This part holds the shoulder reducer of a robot arm in a cast boss that has a 206 mm bore and a face 250 mm across; that face and the bore's axis are the datum. The reducer (flange 190 by 16 mm, rear spigot 140 by 4, twelve M8 screws on 174 mm, 85 mm from the flange's rear to its output) must present its output 47 mm ahead of the face, and the motor's flange, with a 149.98 mm spigot, a 150 by 2 O-ring and four M6 screws on 174 mm (midway between the reducer's, 15 degrees either side of straight ahead and of straight behind), seats 16 mm behind the reducer's rear. An M14 stop screw passes through at 123 mm radius, 60 degrees above straight ahead, into the casting, and a 6 mm setting pin at 119 mm, 30 degrees behind straight down. The arm turns 10 mm ahead of the face; its hub reaches out to 110 mm radius and its stop lug to 132. Peak torque is 1,530 N m, grease must stay in, and ten are made a year.

The output's place fixes the reducer's seat at 47 − 85 = −38 mm, inside the boss, so the part becomes a cup with a flange. It is milled and bored from 6061, drilled and anodised.

The cup is 205.84 mm outside and leaves a 7.4 mm wall round the reducer. Its floor is 16 mm thick, from the reducer's seat to the motor flange's face. That gives the M8 threads twice their diameter in aluminium. The floor's bore steps from 140 mm for the reducer to 150 for the motor, with a recess for the O-ring at the rear.

The flange is 9 mm thick and 250 across, and stays 1 mm short of the arm, so no screw head but the stop's may stand out. Twelve countersunk M8 screws on a 228 mm circle, midway across the boss's face, hold it. Each has to carry 1,530 / 0.114 / 12 = 1.1 kN by friction.

The stop screw sits almost on the rim, so the flange grows an ear 28 mm wide there, blended in with 9 mm radii.

The part in CadQuery (millimetres):

```python
"""Shoulder mount: the boss's face is z = 0, +z runs out toward the arm, +x is straight ahead and +y is up."""

import math
import cadquery as cq

LEAD = 0.5
LOOSE_FIT = 0.16  # what comes off a spigot that the mill circles
CLEARANCE = {3: 3.4, 4: 4.5, 5: 5.5, 6: 6.6, 8: 9, 10: 11, 12: 13.5, 14: 15.5, 16: 18}

# Housed strain wave unit
wave_od = 190
wave_pcd = 174
wave_screws = 12
wave_screw = 8
spigot = 140
spigot_h = 4

# Cup that carries a reducer: its flange lies on the casting at z = 0. The motor's flange closes its rear.
od = 250
flange = 9
cup_d = 206
seat = -38
rear = -54
plug = 150
pcd = 228
screw = 8
start = 15
ear_angle = 60
ear_r = 123
ear_w = 28
stop = 14
zero = (119, -30)  # radius of the pin hole for the joint's zero, and its angle from straight down, round the front
step = seat - spigot_h - 2  # The height at which the bore for the reducer's spigot meets that for the motor's flange.
ring = (plug, 2)

EAR_BLEND = 9
ZERO_PIN = 6
MOTOR_FLANGE_SCREW = 6


def polar(r, angle):
    return r * math.cos(math.radians(angle)), r * math.sin(math.radians(angle))


def bolts(pcd, count, start=0):
    return [polar(pcd / 2, start + 360 * k / count) for k in range(count)]


def turned(profile):
    """Revolves a profile of (radius, height) about the z axis."""
    return cq.Workplane("XZ").polyline(profile).close().revolve(360, (0, 0, 0), (0, 1, 0))


def gland(ring, mouth, way):
    """The profile of the step at the mouth of a pilot bore, in which an O-ring is squeezed by a fifth."""
    r, outer, floor = ring[0] / 2, ring[0] / 2 + 1.35 * ring[1], mouth + way * 0.8 * ring[1]
    return [(outer, mouth), (outer, floor), (r + 0.3, floor), (r, floor + way * 0.3)]


def mount_outside():
    """From the rear to the flange."""
    r = (cup_d - LOOSE_FIT) / 2
    return [(r - 1, rear), (r, rear + 1), (r, 0)]


def mount_reducer_side():
    wide, r = wave_od / 2 + 0.5, spigot / 2
    return [(wide + LEAD, flange), (wide, flange - LEAD), (wide, seat), (r + LEAD, seat), (r, seat - LEAD), (r, step)]


def mount_motor_side():
    return [*gland(ring, rear, 1), (plug / 2, step)]


def mount_edge():
    """The flange, blended into its ear."""
    r, end_r = od / 2, ear_w / 2
    spread = math.degrees(math.acos(((r + EAR_BLEND) ** 2 + ear_r ** 2 - (end_r + EAR_BLEND) ** 2) / (2 * (r + EAR_BLEND) * ear_r)))
    centre = cq.Vector(*polar(ear_r, ear_angle))
    blends = [cq.Vector(*polar(r + EAR_BLEND, ear_angle + side * spread)) for side in (-1, 1)]
    rim = [blend.normalized() * r for blend in blends]
    neck = [centre + (blend - centre).normalized() * end_r for blend in blends]
    middle = [blend + ((a + b) * 0.5 - blend).normalized() * EAR_BLEND for blend, a, b in zip(blends, rim, neck)]

    def uv(point):
        return point.x, point.y

    return (
        cq.Workplane("XY")
        .moveTo(*uv(rim[1]))
        .threePointArc(polar(-r, ear_angle), uv(rim[0]))
        .threePointArc(uv(middle[0]), uv(neck[0]))
        .threePointArc(polar(ear_r + end_r, ear_angle), uv(neck[1]))
        .threePointArc(uv(middle[1]), uv(rim[1]))
        .close()
    )


cup = (
    mount_edge()
    .extrude(flange)
    .union(turned([(0, rear), *mount_outside(), (0, 0)]))
    .cut(turned([(0, flange), *mount_reducer_side(), *mount_motor_side()[::-1], (0, rear)]))
)

# Flange screws (ISO 10642), stop screw and zero hole
cup = (
    cup.copyWorkplane(cq.Workplane("XY", origin=(0, 0, flange)))
    .pushPoints(bolts(pcd, 12, start))
    .cskHole(CLEARANCE[screw], 2 * 1.12 * screw, 90)
    .pushPoints([polar(ear_r, ear_angle)])
    .hole(CLEARANCE[stop])
    .pushPoints([polar(zero[0], zero[1] - 90)])
    .hole(ZERO_PIN)
)

# Reducer threads, and motor flange threads midway between two of the reducer's screws, beside the motor
angle = 180 / wave_screws
cup = (
    cup.copyWorkplane(cq.Workplane("XY", origin=(0, 0, seat)))
    .pushPoints(bolts(wave_pcd, wave_screws))
    .hole(wave_screw)
    .pushPoints([polar(wave_pcd / 2, side + way * angle) for side in (0, 180) for way in (-1, 1)])
    .hole(MOTOR_FLANGE_SCREW)
)

result = cup
```
